Under each of the four screws that hold a die-cast aluminium box to a motor, a hard seat is needed so that the spring washer doesn't dig into the painted casting. Taking the M3 screw's axis as datum, the foot's two outer edges are 4 mm and 3 mm away at its base and meet in a 2.5 mm corner radius. The pocket's inner walls are 4.7 mm away on the other two sides, joined by a radius of about 4.7 mm, and the pocket is 1 mm deep. The washer is 5.6 mm across. Two of the four corners are mirror images of the others. Coolant wets the place, and 80,000 pieces are needed a year.

Left and right corners differ because the edges are 4 and 3 mm from the screw. A flat piece without a top or bottom fits both when turned over, so one part serves all four places.

It is stamped from 0.5 mm stainless 304, which needs no coating against coolant. A compound die cuts hole and outline in one stroke, and tumbling takes off the burr, since either face may lie on the paint.

The outline is 8.5 x 7.5 mm. It follows the foot's outer corner with a 2.5 mm radius and the pocket with 4.5, leaving 0.2 mm to the pocket's walls, which also stop it from turning with the screw. The hole is 3.4 mm, and the washer's edge stays 0.2 mm inside the nearest side.

The model, in OpenSCAD:

```openscad
// Foot plate. Origin in its hole; turned over, it fits the other corners.

$fn = 96;

CLEAR = 3.4;  // clearance hole for M3 screws
REAR_L = 27;
FOOT_W = 58;
FOOT_R = 2.5;
FOOT_PITCH = [19, 52];
PLATE_L = 8.5;
PLATE_W = 7.5;
PLATE_T = 0.5;
PLATE_R = 4.5;
PLATE_OUT = [(REAR_L - FOOT_PITCH[0]) / 2, (FOOT_W - FOOT_PITCH[1]) / 2];
// corners, counterclockwise from the upper right: x, y, radius
PLATE_OUTLINE = [
    [PLATE_OUT[0], PLATE_OUT[1], FOOT_R],
    [PLATE_OUT[0] - PLATE_L, PLATE_OUT[1], PLATE_T],
    [PLATE_OUT[0] - PLATE_L, PLATE_OUT[1] - PLATE_W, PLATE_R],
    [PLATE_OUT[0], PLATE_OUT[1] - PLATE_W, PLATE_T]
];

// quarter arc about c, counterclockwise from angle start
function arc(c, r, start, steps = $fn / 4) =
    [for (i = [0:steps]) c + r * [cos(start + 90 * i / steps), sin(start + 90 * i / steps)]];

module outline() {
    difference() {
        polygon([
            for (i = [0:3])
                let (p = PLATE_OUTLINE[i],
                     c = [p[0] - sign(p[0]) * p[2], p[1] - sign(p[1]) * p[2]])
                each arc(c, p[2], 90 * i)
        ]);
        circle(d = CLEAR);
    }
}

module plate() {
    linear_extrude(height = PLATE_T)
        outline();
}

plate();
```
